A pair of these plates, one above and one below, holds the upright pin of a wagon's tow bar, and one pair is built a year. With the pin's axis as datum, the flat web of the front beam lies 168 mm behind, the pin is 29.7 in diameter, and a stop plate stands to the right with its inner face 62 out; the 80 mm square bar swings between the plates from folded flat to the left to 18 degrees past straight ahead. The tug pulls with up to 6 kN, shared by both plates, in any direction within that swing, in the hall.

Each plate takes 3 kN, and the worst direction is sideways, which bends it at the beam: 3 kN × 0.168 m = 0.5 kNm. The root is 212 wide, from 62 right to 150 left, so in 15 mm S355 the stress is only about 5 MPa. The width also gives a long weld.

The left side runs straight to 30 behind the pin, then slopes in to 60 left at the front edge, with 30 mm radii where people walk past. The right side stays straight, for the stop plate to be welded along it. From the pin's centre to the front edge is 60.

The outline is laser-cut. The 30 mm pin hole is drilled only after both plates are welded in place, so that the two holes line up and the pin drops through.

The part in build123d (millimetres):

```python
"""Clevis plate."""

from collections import namedtuple
from math import radians, tan
from build123d import *

HANGING = (Align.CENTER, Align.CENTER, Align.MAX)
Bore = namedtuple("Bore", "at along d depth pitch sink blind reamed", defaults=(0, 0, False, False))
DOWN = (0, 0, -1)
RUN_OUT = 3  # pitches of core hole below a blind thread
TOW_REACH = 168
CLEVIS_T = 15
CLEVIS_LEFT = 150
CLEVIS_RIGHT = 62
CLEVIS_NOSE = 60
TOW_PIN_HOLE = 30
CLEVIS_HOLES = [Bore((0, 0, CLEVIS_T / 2), DOWN, TOW_PIN_HOLE, CLEVIS_T)]


def drill(holes):
    """Cuts a list of holes; a blind thread has its core hole and drill point below it."""
    for hole in holes:
        with Locations(Plane(hole.at, z_dir=-Vector(hole.along))):
            Hole(hole.d / 2, hole.depth)
            if hole.sink:
                Cone(0, hole.sink / 2, hole.sink / 2, align=HANGING, mode=Mode.SUBTRACT)
            if hole.blind:
                core, deep = (hole.d - hole.pitch) / 2, hole.depth + RUN_OUT * hole.pitch
                Hole(core, deep)
                with Locations((0, 0, -deep)):
                    Cone(0, core, core * tan(radians(31)), align=HANGING, mode=Mode.SUBTRACT)


with BuildPart() as plate:
    with BuildSketch() as plan:
        Polygon((-CLEVIS_NOSE, -CLEVIS_NOSE), (CLEVIS_RIGHT, -CLEVIS_NOSE), (CLEVIS_RIGHT, TOW_REACH), (-CLEVIS_LEFT, TOW_REACH), (-CLEVIS_LEFT, CLEVIS_LEFT - 2 * CLEVIS_NOSE), align=None)
        fillet([v for v in plan.vertices() if v.X < 0 and v.Y < TOW_REACH], 30)
    extrude(amount=CLEVIS_T / 2, both=True)
    drill(CLEVIS_HOLES)

result = plate.part
```
